Each 24 V output wire of a DIN rail supply is held by one spring. Five per supply make 150,000 a year.

The wire, 2.5–6 mm², stiff or ferruled, is pushed in by hand without a tool and must then resist an 80 N pull. A screwdriver blade beside it frees it again. It must last ten years without upkeep.

In mm, y is measured from the copper face on which the wire lies, and z inward from the chamber's front wall:

- The spring sits in a copper channel whose opposite flange face is at y 24.
- Across, it has 5.5 between the channel's web and a nylon wall. The channel's inner corners have a radius of 0.7, and ahead of the channel, up to z 4, a nylon ledge leaves only 5.2.
- The chamber's back, at z 23.9, keeps the spring in.
- The wire runs along z and meets copper from z 9.9.
- The blade may swing the clamping end by 22.5°, to a rib; the gap must then reach 3.8.

A wire has to slide in by hand yet hold at 80 N, and plain squeezing cannot do both. I estimate a clamping force of up to 21 N; at a friction of 0.3 on two faces that holds only 2 × 0.3 × 21 = 13 N.

So the spring is a hairpin whose free leg leans 60° to the wire, pointing inward. An entering wire pushes it aside, while a pulled wire drags its sharp edge back into the metal. This needs a friction of about 0.6, still to be tested.

It is sheared and formed from 0.65 mm stainless spring steel 301, 4.98 mm wide. The bow's outer radius is 4 mm, about six thicknesses, to spread the bending. I estimate 0.7% strain at full swing, the limit I allow, so thicker strip would overstrain.

The fixed leg lies along the far flange. Unloaded, the free end would reach 0.3 mm past the wire's face, so it rests there under preload.

The spring is 23.6 mm long from bow to fixed end, 0.3 mm less than the chamber's depth. At the full 23.9 mm, one formed slightly long would keep the back from closing.

CAD program (build123d, mm):

```python
"""Large spring.

Here y runs opposite to the brief's: the copper face under the wire is at y 2.3, and the opposite flange's face at y -21.7.
z counts from the terminal block's front, so the chamber's front wall is at z 4.6.
"""

from math import cos, radians, sin, tan
from build123d import *

PANEL_T = 2
PLAY = 0.1
LOOSE = 0.3
CELL_T = 1
PLUG_H = 1.5
SLOPE = 60
PRELOAD = 0.3


class LARGE:
    """The clamp: 2.5 to 6 mm2 stripped 15, collared ferrules to 4 mm2."""
    room, span, funnel, throat, bore, bar_t, bar_r = 6.3, 24, 14.5, 2.3, 4.2, 0.8, 0.7
    pins, pin_w, spring_t, bow, swing = (0, -4, -8), 1.6, 0.65, 4, 22.5


class OUTPUT:
    """The terminal block."""
    poles, pitch, width, above, below, proud, depth = 5, 7.5, 39.4, 5.8, 12.9, 1.5, 30
    mouth, release, release_y, clamp = (5.8, 7.2), (4.6, 4), 6.7, LARGE


def outline(corners):
    """A face from corners (u, v), or (u, v, radius) where they are rounded."""
    with BuildSketch() as sketch:
        Polygon(*[c[:2] for c in corners], align=None)
        for u, v, r in (c for c in corners if len(c) == 3):
            fillet(sketch.vertices().sort_by_distance((u, v))[0], r)
    return sketch.sketch


def hairpin(r, opening, fixed, free):
    """Corners of a bow about the origin: its fixed leg runs along v, and its free leg opens toward u."""
    a = radians(opening)
    return [(-r, fixed), (-r, -r / tan(a / 2), r), (r * cos(a) + free * sin(a), free * cos(a) - r * sin(a))]


def folded_strip(r, t, *legs):
    return outline(hairpin(r, *legs) + hairpin(r - t, *legs)[::-1])


def shoulder(block):
    """Where (z) a block widens behind the panel, on which it bears when a wire is pulled."""
    return block.proud + PANEL_T + PLAY


def cage(c):
    """A current bar's outer faces: the free edges of its flanges and its web (x), under the spring and over the wire (y)."""
    web = (c.room + c.bar_t) / 2
    return web - c.room + PLAY, web, c.throat - c.span - c.bar_t, c.throat + c.bar_t


def spring_width(c):
    return c.room - PLAY - c.bar_t - 0.6 * c.bar_r


def bow(block):
    """Centre (y, z) of a clamp spring's bow."""
    c = block.clamp
    return c.throat - c.span + c.bow, shoulder(block) + CELL_T + c.bow


def leg_length(c):
    return (c.span + PRELOAD - c.bow * (1 + cos(radians(SLOPE)))) / sin(radians(SLOPE))


block = OUTPUT

c, (y, z) = block.clamp, bow(block)
with BuildPart() as spring:
    with BuildSketch(Plane.YZ.offset(cage(c)[0])), Locations((y, z)):
        # the fixed leg ends short of the chamber's back, which must close over a spring formed slightly long
        add(folded_strip(c.bow, c.spring_t, SLOPE, block.depth - PLUG_H - LOOSE - z, leg_length(c)))
    extrude(amount=spring_width(c))

result = spring.part
```
